This part is both hinge and return spring of a small swimming robot whose body arches in water twice a second. From the body's centre, x right and y forward: two stiff side frames glued on top fill a 39 x 90 mm outline, with rails 6.5 mm wide and end bars that stop 4 mm from the centre line. A stretched muscle is glued underneath; its live area, 24 x 42 mm centred at y = 1, must hang free between the rails. Fin roots fill the front corners outside x = 15 and ahead of a line from (15, 39.8) to (19.5, 36.8). Two foam floats need support on the centre line, on glue beads 2 mm wide at y = 38.5 to 64.5 and −34.5 to −60.5. Each side must balance 2.9 N mm at 26° and 1.7 N mm at 15°, bending about lines at x = ±3. Five are needed a year.

Both load points ask for about 6.4 N mm/rad on each side. Oriented polyester film (4 GPa) suits: it is springy, thin and takes glue when primed. At 0.125 mm, with an estimated plate factor of 9.7, the rate is 9.7 × 4000 × 0.125³/12 = 6.3. Stiffness goes with the cube of thickness, so a sheet 10% thicker would be a third stiffer.

A 26 x 44 mm window frees the muscle from rail to rail and clears the live area by 1 mm all round. Its corners have 2 mm radii. Ahead of it and behind it, 22 and 24 mm of sheet join the two sides.

Tongues 3 mm wide run out on the centre line and reach 0.5 mm past each glue bead. The front corners are notched to clear the fin roots by 0.4 mm. The whole outline is flat, so a laser cuts it on a tacky carrier with no tooling.

The model, in FreeCAD:

```python
"""Backing. Flexure and return spring of oriented polyester. It bridges the frame halves ahead of the electrode and behind it,
carries the muscle everywhere but in its window, and runs out under each float as a tongue."""

import math

import FreeCAD as App
import Part
from FreeCAD import Vector

BODY_LENGTH = 90
BODY_WIDTH = 39
RAIL_WIDTH = 6.5
CORNER_R = 1
WINDOW_LENGTH = 44  # in the backing, round the electrode
WINDOW_R = 2
PLAY = 0.4  # round pieces that lie side by side in one layer
SWEEP = 33
SPAR_WIDTH = 6
SPAR_SETBACK = 1  # from the frame's front corner to the leading edge
SPAR_LAP = 4.5  # the rebated root under the rail
ELECTRODE_LENGTH = 42
ELECTRODE_SETBACK = 23  # from the front of the frame
NOSE_LAP = 7
TAIL_LAP = 11
TONGUE_WIDTH = 3  # of the backing, under each float
BED_LENGTH = 26
BED_INSET = 0.5  # from the float's root and from the tongue's end
BACKING_T = 0.125
SIDE_X = BODY_WIDTH / 2
FRONT_Y = BODY_LENGTH / 2
WINDOW_WIDTH = BODY_WIDTH - 2 * RAIL_WIDTH
SLOPE = math.tan(math.radians(SWEEP))
SPAR_Y = FRONT_Y - SPAR_SETBACK
SPAR_CHORD = SPAR_WIDTH / math.cos(math.radians(SWEEP))
ELECTRODE_Y = FRONT_Y - ELECTRODE_SETBACK - ELECTRODE_LENGTH / 2
NOSE_Y = FRONT_Y - NOSE_LAP
TAIL_Y = TAIL_LAP - FRONT_Y
NOSE_BED_Y = NOSE_Y + BED_INSET + BED_LENGTH / 2
TAIL_BED_Y = TAIL_Y - BED_INSET - BED_LENGTH / 2


def body_outline():
    """The frame's outline, its front corners notched to clear the spars' roots."""
    notch_x = SIDE_X - SPAR_LAP - PLAY
    shoulder_y = SPAR_Y - SPAR_CHORD - PLAY / math.cos(math.radians(SWEEP))
    right = [(SIDE_X, -FRONT_Y), (SIDE_X, shoulder_y), (notch_x, shoulder_y + (SIDE_X - notch_x) * SLOPE), (notch_x, FRONT_Y)]
    points = [Vector(x, y, 0) for x, y in right + [(-x, y) for x, y in reversed(right)]]
    return Part.Face(Part.makePolygon(points + points[:1]))


def plate(width, length, y):
    """A rectangle of the backing's thickness, centred on (0, y)."""
    return Part.makeBox(width, length, BACKING_T, Vector(-width / 2, y - length / 2, 0))


def round_corners(shape, radius):
    """Fillet all the upright edges."""
    return shape.makeFillet(radius, [e for e in shape.Edges if e.BoundBox.ZLength > BACKING_T / 2])


outline = body_outline()
part = outline.extrude(Vector(0, 0, BACKING_T))
tongues = [plate(TONGUE_WIDTH, BED_LENGTH + 2 * BED_INSET, y) for y in (NOSE_BED_Y, TAIL_BED_Y)]
part = round_corners(part.multiFuse(tongues).removeSplitter(), CORNER_R)
window = round_corners(plate(WINDOW_WIDTH, WINDOW_LENGTH, ELECTRODE_Y), WINDOW_R)

result = part.cut(window)
Part.show(result)
```
